We're missing the hardest-worked pinion in the servo. Datum: its lower end, z up, mm.

It turns freely on a fixed, hardened 2 mm pin, between another gear's end at z −0.05 and a brass bush face at z 7.95. It drives a 28-tooth brass wheel, 11.4 away, from z 0 to 4.35: module 0.6, 25° pressure angle, profile shift −0.25, 17.7 over the tips. Ratio is 2.8 to 1. A hat-shaped wheel beside it leaves 4.3 mm of radius up to z 4.35.

The drive comes in through a brass wheel on the same axis, z 4.9 to 7.7, pushed on from above. That joint must pass 0.66 N m at peak, both ways, and never slip. Tooth force is then about 220 N. Speed is 155 rpm on 6 V, greased, −10 to 50 °C. 100,000 a year, one in each servo.

With 220 N on small teeth that meet 2.8 times as often as the wheel's, the surface has to be hard and the core tough: 16MnCr5, case-hardened after hobbing.

Ten teeth give the ratio. At 25 degrees anything under 11.2 teeth is undercut, so the profile is shifted by 0.25, more than the 0.11 needed. The tips measure 7.46 mm and the roots 4.8 mm, which leaves 1.4 mm of steel round the bore.

A plain press fit could creep, so the teeth run on as stubs for the top 2.95 mm, turned down to 6.5 mm. They enter a matching toothed hole, and their flanks carry the torque. The step down to them is the wheel's seat. The stubs' tips are ground after hardening to centre the wheel, and they pass through it by 0.15 mm so that steel, not the wheel, meets the thrust bush.

The bore is reamed to 2.02 mm before hardening.

CAD program (CadQuery, mm):

```python
"""Third pinion, drawn upside down: the stubs' end is z = 0, and the brief's datum, the lower end, is at z = 7.85."""

import math
import cadquery as cq

LEAD_IN = 0.3
LAST_CENTRES = 11.4
STAGE_4 = (0.6, 10, 28, 0.25, 25, LAST_CENTRES, 0.025, 0.025)
TOPPING = 0.04  # off the pinions' diameter, to leave their tips a land
WHEEL_4_Z = 26.75
GEAR_BORE = 2.02
PINION_3_Z = WHEEL_4_Z
PINION_3_L = 7.85
STUB_3_D = 6.5
WHEEL_3_Z = 31.65


class Gear:
    def __init__(self, module, teeth, shift, angle, thinning, topping):
        self.module = module
        self.teeth = teeth
        self.shift = shift
        self.angle = angle
        self.thinning = thinning
        self.topping = topping


def involute(angle):
    return math.tan(angle) - angle


def pinion_of(stage):
    module, teeth, _, shift, angle, _, thinning, _ = stage
    return Gear(module, teeth, shift, angle, thinning, TOPPING)


def tip_d(gear):
    return gear.module * (gear.teeth + 2 + 2 * gear.shift) - gear.topping


def root_d(gear):
    return gear.module * (gear.teeth - 2.5 + 2 * gear.shift)


def polar(radius, degrees):
    return radius * math.cos(math.radians(degrees)), radius * math.sin(math.radians(degrees))


def half_tooth(gear, radius):
    """Half the angle that an involute tooth fills at that radius, in degrees."""
    angle, pitch_r = math.radians(gear.angle), gear.module * gear.teeth / 2
    thickness = gear.module * (math.pi / 2 + 2 * gear.shift * math.tan(angle)) - gear.thinning
    roll = math.acos(min(1, pitch_r * math.cos(angle) / radius))
    return math.degrees(thickness / (2 * pitch_r) + involute(angle) - involute(roll))


def tooth_outline(gear):
    """What the hob leaves of a gear's blank: the outline of its teeth, whose roots are round. A tooth points along +x."""
    root, tip, pitch = root_d(gear) / 2, tip_d(gear) / 2 + 0.005, 360 / gear.teeth
    low = root + 0.2 * gear.module
    start = max(low, gear.module * gear.teeth / 2 * math.cos(math.radians(gear.angle)))
    flank = [(r, half_tooth(gear, r)) for r in (start + (tip - start) * (k / 5) ** 1.5 for k in range(6))]
    foot = flank[0][1]
    outline = cq.Workplane("XY").moveTo(*polar(start, -foot))
    for k in range(gear.teeth):
        middle = k * pitch
        rising = [polar(r, middle - a) for r, a in flank]
        falling = [polar(r, middle + a) for r, a in reversed(flank)]
        outline = (
            outline.spline(rising[1:], includeCurrent=True)
            .lineTo(*falling[0])
            .spline(falling[1:], includeCurrent=True)
            .threePointArc(polar(root, middle + pitch / 2), polar(start, middle + pitch - foot))
        )
    return outline.close()


def pinion_profile(gear, length, stub_d, stub_l):
    """Outside of a pinion's blank, (radius, z), stub end first."""
    tip, stub = tip_d(gear) / 2, stub_d / 2
    return [(stub - LEAD_IN, 0), (stub, LEAD_IN), (stub, stub_l), (tip, stub_l), (tip, length - 0.1), (tip - 0.1, length)]


def pinion(gear, length, stub_d, stub_l):
    profile = [(GEAR_BORE / 2, 0), *pinion_profile(gear, length, stub_d, stub_l), (GEAR_BORE / 2, length)]
    blank = cq.Workplane("XZ").polyline(profile).close().revolve(360, (0, 0), (0, 1))
    return blank.intersect(tooth_outline(gear).extrude(length))


PINION_3 = (pinion_of(STAGE_4), PINION_3_L, STUB_3_D, PINION_3_Z + PINION_3_L - WHEEL_3_Z)

result = pinion(*PINION_3)
```
